A rover's plastic wheel must come off in the field without loosening the hub on its motor shaft. Design the piece between hub and wheel.

Datum is the hub's outer face, 24 mm in diameter, with the shaft axis at its centre. The face has two M3 threads, 8 mm either side of the axis and 10 mm deep. The 6 mm shaft stands 4.4 mm proud of it. The wheel has a 25.4 mm square pocket, 1.5 mm deep, which should centre it. Four 3.4 mm holes lie in the pocket on a 16 mm square, through 13 mm of plastic. The wheel is put on and secured from outside.

The drive gives up to 1.2 N m, and a knock brings 100 N at 24.5 mm from the datum. Sand gets into everything here. Yearly need: 20.

Two separate sets of fasteners let the wheel leave while the hub stays tight. The adapter is screwed to the hub by two M3 screws, and it carries four M3 threads for studs on which the wheel is held by nuts.

It is milled from square 6061 bar: 25 mm square in the 25.4 mm pocket, so 0.2 mm of play a side centres the wheel and still lets sandy parts separate. The 6 mm bore slides on the shaft's end and centres the adapter before its screws are tightened.

The thickness is 9 mm. Counterbores 5 mm deep sink the screw heads below the wheel's seat and leave 4 mm under them, so an M3 x 10 screw bites 6 mm into the hub. The studs get all 9 mm of thread, three diameters.

A knock tips the joint with 100 × 24.5 = 2450 N mm. Over the 20 mm from the hub's edge to the far screw, that is about 120 N, small for an M3.

The part in CadQuery (millimetres):

```python
"""Wheel adapter."""

import cadquery as cq

M3_CLEAR = 3.4
EDGE = 0.4
STUD_PITCH = 16
HUB_SCREW_PITCH = 16
ADAPTER_W, ADAPTER_T, ADAPTER_R = 25, 9, 1
CBORE_D, CBORE_DEPTH = 6, 5
SHAFT_D = 6

adapter = (
    cq.Workplane("XY")
    .rect(ADAPTER_W, ADAPTER_W)
    .extrude(ADAPTER_T)
    .edges("|Z")
    .fillet(ADAPTER_R)
    .faces(">Z")
    .workplane()
    .hole(SHAFT_D)  # the motor's shaft is its pilot
    .faces("<Z or >Z")
    .edges()
    .chamfer(EDGE)
    .faces(">Z")
    .workplane()
    .rarray(STUD_PITCH, STUD_PITCH, 2, 2)
    .hole(3)  # M3
    .faces(">Z")
    .workplane()
    .pushPoints([(-HUB_SCREW_PITCH / 2, 0), (HUB_SCREW_PITCH / 2, 0)])
    .cboreHole(M3_CLEAR, CBORE_D, CBORE_DEPTH)
)

result = adapter
```
